- Joins the two plates of one gripper finger and backs its pad, on a robot that lifts 10 kg.
- Datum: the pad's back face and its centre.
- Finger plates: inner faces 82.55 mm apart, from 2.7 to 28.7 mm behind the datum. Each has two 5.5 mm holes 16.7 mm behind it, at 6 mm below and 24 mm above the centre. From 14 mm below the centre their rear edge slopes forward, to 11.7 mm behind the datum at 34 mm below.
- Pad: 6.35 mm aluminium plate, 78.6 × 64 mm, with nine M3 threads on a grid of 20 mm across and 21 mm in height.
- Load: up to 1.2 kN square to the pad, with the jaws wide open.
- The pad is changed from behind with a hex key.
- Outdoors; 80 a year.

A channel does both jobs in one piece: its web backs the pad and its legs lie against the finger plates. It is folded from 3.04 mm 5052, which takes the 4 mm inside bends without cracking. The open back lets a key reach all nine pad screws.

The web is 64 mm high, like the pad. It needn't carry the bending alone: the 6.35 mm pad plate is (6.35 / 3.04)³, about nine times, as stiff and takes most of it. The legs pass 1.2 kN to four M5 screws. With the load at the pad's centre, the lower two take 600 × 24 / 30 = 480 N each and the upper two 120 N; 480 N presses on a hole's edge with 32 MPa. With the load at the pad's lower edge it is 600 × 56 / 30 = 1,120 N and 74 MPa, which 5052 still bears.

The legs reach back to the fingers' rear edge. At the bottom they are cut off along the fingers' slope, where square corners would stand up to 15 mm out and could snag. That leaves them 13.4 mm deep at their lower end, enough to fold over a 16 mm die. Their holes lie 13.6 mm behind the web's inner face, so lock nuts fit inside. Outline and holes are laser cut before folding, and the part is tumbled.

CAD program (FreeCAD, mm):

```python
"""Pad carrier."""

import FreeCAD as App
import Part
from FreeCAD import Vector

T3 = 3.04
T6 = 6.35
CLEARANCE = {3: 3.4, 4: 4.5, 5: 5.5, 6: 6.6, 8: 9}
X, Y, Z = Vector(1, 0, 0), Vector(0, 1, 0), Vector(0, 0, 1)
GRIP_DEPTH = 82.55
FINGER_EDGES = (50, 76)
FINGER_TIP = -232  # the fingers' rear edge slopes forward over the last 20
PAD_Z = -198
PAD_HEIGHT = 64
PAD_FACE = 38
PAD_RUBBER = 3
PAD_BEND = 4
PAD_WEB = PAD_FACE + PAD_RUBBER + T6
PAD_SCREWS = [(x, z) for x in (-20, 0, 20) for z in (-21, 0, 21)]
FINGER_SCREWS = [(64, PAD_Z + dz) for dz in (-6, 24)]
FINGER_X = GRIP_DEPTH / 2  # inner faces of the finger plates


def fillet_bends(channel, y, radius):
    """Rounds the two upright edges where the web's face at y meets the legs."""
    edges = [e for e in channel.Edges
             if abs(e.CenterOfMass.y - y) < 1e-4 and abs(e.Length - PAD_HEIGHT) < 1e-4]
    return channel.makeFillet(radius, edges)


def make_pad_carrier():
    """A channel between the two plates of a finger. The pad's back face lies on y = PAD_WEB, with its centre at x = 0, z = PAD_Z; +y points behind it."""
    inner, outer = FINGER_EDGES
    bottom = PAD_Z - PAD_HEIGHT / 2
    inside_x, inside_y = FINGER_X - T3, PAD_WEB + T3
    section = [(-FINGER_X, outer), (-FINGER_X, PAD_WEB), (FINGER_X, PAD_WEB), (FINGER_X, outer),
               (inside_x, outer), (inside_x, inside_y), (-inside_x, inside_y), (-inside_x, outer)]
    profile = Part.makePolygon([Vector(x, y, bottom) for x, y in section + section[:1]])
    carrier = Part.Face(profile).extrude(Z * PAD_HEIGHT)
    carrier = fillet_bends(carrier, PAD_WEB, PAD_BEND + T3)
    carrier = fillet_bends(carrier, inside_y, PAD_BEND)

    # the legs' lower rear corners, cut off along the fingers' slope
    slope = [(outer, FINGER_TIP + 20), (inner + 9, FINGER_TIP), (outer, FINGER_TIP)]
    corner = Part.makePolygon([Vector(-GRIP_DEPTH, y, z) for y, z in slope + slope[:1]])
    cuts = [Part.Face(corner).extrude(X * (2 * GRIP_DEPTH))]

    for x, z in PAD_SCREWS:
        cuts.append(Part.makeCylinder(CLEARANCE[3] / 2, T3 + 2, Vector(x, PAD_WEB - 1, PAD_Z + z), Y))
    for y, z in FINGER_SCREWS:
        cuts.append(Part.makeCylinder(CLEARANCE[5] / 2, 2 * GRIP_DEPTH, Vector(-GRIP_DEPTH, y, z), X))
    return carrier.cut(cuts)


result = make_pad_carrier()
Part.show(result)
```
